The upper half of a folding lid stay in a teleprinter turns on two pivots 89.0 mm apart, one at the lid and one at the stay's knee. Both pivots have shoulders 4 mm in diameter and 2.6 mm long, and each shoulder must also hold a wave washer that works in a 0.7 mm gap. A stop finger on the stay's other half, placed to suit this link, meets its edge 14 mm from the knee when the stay locks. A knock on the open lid puts up to 69 N along the link, in either direction. It works dry and indoors, and 2,400 are needed each year.

The shoulder settles the thickness: 2.6 mm less the washer's 0.7 mm leaves 1.9 mm.

The link is a plain flat strip with round ends, 8 mm wide and 97 mm long. Its straight edge is what the stop finger meets, so it needs no stop of its own, and the same piece serves both sides of the machine.

The holes are 4.2 mm, 0.2 mm over the shoulders, which a laser can hold without reaming. That leaves 1.9 mm of metal on each side of a hole. At this weakest section 69 N gives 69 / (3.8 x 1.9) = 10 MPa of direct stress. Entering at the link's face, it adds 69 x 0.95 / 2.3 = 29 MPa of bending.

S355 is laser cut, tumbled to take the sharp edges off where hands reach in, and zinc plated, since paint would wear off at the pivots.

CAD program (FreeCAD, mm):

```python
"""Stay link."""

import math
import FreeCAD as App
import Part
from FreeCAD import Vector

T = 1.21  # panels and brackets, 18 gauge
LINK_T = 1.9  # stays and lock, 14 gauge
BASE_T = 4.76
NOSE_Y = 2
OUTLINE = {"nose": (35.5, 103, 8), "apron": (146, 25.5, 12), "face": (136, 80.5, 8), "rail": (23, 32, 8),
           "slope": (99, 16, 12), "rise": (33, 54, 25), "shoulder": (20, 14, 80), "crown": (53, 0, 200),
           "brow": (56, -7, 170), "fall": (49.5, -19, 50), "tail": (41, -58, 8), "back": (244, -90, 0)}
HINGE_PIN = 2.5
REAR_OPEN = 74
PLAY = 0.1
PIVOT_D = 4
STAY_W = 8
KNEE_ANGLE = 7
SIDE_LUG_S, SIDE_LUG_H, LID_LUG_S, LID_LUG_H = 32.5, 17, 24, 8


def toward(heading):
    return Vector(math.cos(math.radians(heading)), math.sin(math.radians(heading)), 0)


CORNERS = [Vector(NOSE_Y, BASE_T, 0)]
for length, heading, _ in OUTLINE.values():
    CORNERS.append(CORNERS[-1] + toward(heading) * length)
START = dict(zip(OUTLINE, CORNERS))


def on(stretch, x=0, s=0, out=0):
    """A frame on the outline: y runs along it, z points out of the cover."""
    start = Vector(0, START[stretch].x, START[stretch].y)
    turn = App.Rotation(Vector(1, 0, 0), OUTLINE[stretch][1])
    return App.Placement(start + turn.multVec(Vector(x, s, out)), turn)


def beside(corners, gap):
    """The corners of a parallel line to the left."""
    along = [(b - a).normalize() for a, b in zip(corners, corners[1:])]
    left = [Vector(-d.y, d.x, 0) for d in along]
    return [c + (a + b) * (gap / (1 + a.dot(b))) for c, a, b in zip(corners, left[:1] + left, left + left[-1:])]


def pin_over(stretch):
    """The axis of the hinge at the start of a stretch."""
    k = list(OUTLINE).index(stretch)
    pin = beside(CORNERS[k - 1:k + 2], HINGE_PIN / 2)[1]
    return Vector(0, pin.x, pin.y)


REAR_PIN = pin_over("back")
REAR_LID = App.Placement(Vector(0, 0, 0), App.Rotation(Vector(1, 0, 0), -REAR_OPEN), REAR_PIN)
STAY_FOOT = on("crown", 0, SIDE_LUG_S, -T - SIDE_LUG_H).Base
STAY_HEAD = REAR_LID.multVec(on("brow", 0, LID_LUG_S, -LID_LUG_H).Base)
STAY_L = (STAY_HEAD - STAY_FOOT).Length / 2 / math.cos(math.radians(KNEE_ANGLE / 2))

r = STAY_W / 2
z = -LINK_T / 2
outline = Part.Wire([
    Part.LineSegment(Vector(0, -r, z), Vector(STAY_L, -r, z)).toShape(),
    Part.Arc(Vector(STAY_L, -r, z), Vector(STAY_L + r, 0, z), Vector(STAY_L, r, z)).toShape(),
    Part.LineSegment(Vector(STAY_L, r, z), Vector(0, r, z)).toShape(),
    Part.Arc(Vector(0, r, z), Vector(-r, 0, z), Vector(0, -r, z)).toShape(),
])
link = Part.Face(outline).extrude(Vector(0, 0, LINK_T))
for x in (0, STAY_L):
    link = link.cut(Part.makeCylinder(PIVOT_D / 2 + PLAY, LINK_T, Vector(x, 0, z)))

result = link
Part.show(result)
```
